A pair of thrust bearings holds a feed screw in a cast bracket. One part must clamp their outer rings and carry a shaft seal. Datum: the outer rings' rear face, on the screw's axis, measured toward the motor.

- Bearing bore 47 mm; outer ring's land 39 to 47 mm
- Bracket face at 5 mm, with four M6 threads, 12 deep, on a 62 mm circle
- Four M10 screw heads, 16 mm across, stand on that face at ±28/±28 mm, midway between the M6 threads
- Seal 28 × 38 × 7 mm, running on a 28 mm sleeve that ends at 17 mm
- A 34 mm locknut turns beyond 17 mm
- Thrust toward the motor: 6.78 kN rated, 14 kN peak
- Oil mist; must come off for bearing changes
- 150 a year

The working thrust pushes the bearings against this part, so it is C45, turned in two chuckings and then milled and drilled.

The spigot is 5.3 long in a 5 mm space. That leaves 0.3 under the flange, so the screws clamp the rings before the flange can touch the bracket. At 46.96 across it centres in the bearing bore. Its end bears only on the outer ring's land.

Four M6 screws share the 14 kN peak, 3.5 kN each, or 174 MPa on 20.1 mm². The flange is 10 thick and 78 across under their heads.

A full disc would cover the M10 heads, whose nearest points lie 31.6 from the axis. Four flats, 60 across, clear them by 1.6 mm.

The seal has a 38 seat, 8 deep, open toward the bearings. Behind it the bore narrows to 31, which holds the seal and clears the 28 sleeve.

The part in OpenSCAD (millimetres):

```openscad
// Retainer. z = 0 bears on the outer ring of the thrust pair.

$fn = 192;

CLEARANCE = 6.6;  // M6
LEAD_IN = 0.5;
PILOT_PLAY = 0.04;  // off the diameter of a spigot
BEARING_D = 47;
SEAL_D = 38;
SEAL_SEAT = 8;
SEAL_LIP = 31;
RETAINER_D = 78;
RETAINER_FLAT = 60;
RETAINER_T = 10;
RETAINER_SPIGOT = 5.3;
RETAINER_PCD = 62;
eps = 0.01;

pilot = BEARING_D - PILOT_PLAY;
top = RETAINER_SPIGOT + RETAINER_T;

// Four places on a bolt circle.
module four_on(pcd) {
    for (k = [0:3])
        rotate(90 * k) translate([pcd / 2, 0, 0]) children();
}

module bore(d, depth) {
    translate([0, 0, -depth - eps]) cylinder(d = d, h = depth + 2 * eps);
}

// Revolves [diameter, z] corners about z.
module turned(profile) {
    rotate_extrude() polygon([for (p = profile) [p[0] / 2, p[1]]]);
}

difference() {
    intersection() {
        turned([
            [SEAL_D + 2 * LEAD_IN, 0],
            [pilot - 2 * LEAD_IN, 0],
            [pilot, LEAD_IN],
            [pilot, RETAINER_SPIGOT],
            [RETAINER_D, RETAINER_SPIGOT],
            [RETAINER_D, top],
            [SEAL_LIP, top],
            [SEAL_LIP, SEAL_SEAT],
            [SEAL_D, SEAL_SEAT],
            [SEAL_D, LEAD_IN]
        ]);
        rotate(45) translate([0, 0, top / 2])
            cube([RETAINER_FLAT, RETAINER_FLAT, top + 2 * eps], center = true);
    }
    translate([0, 0, top]) four_on(RETAINER_PCD) bore(CLEARANCE, RETAINER_T);
}
```
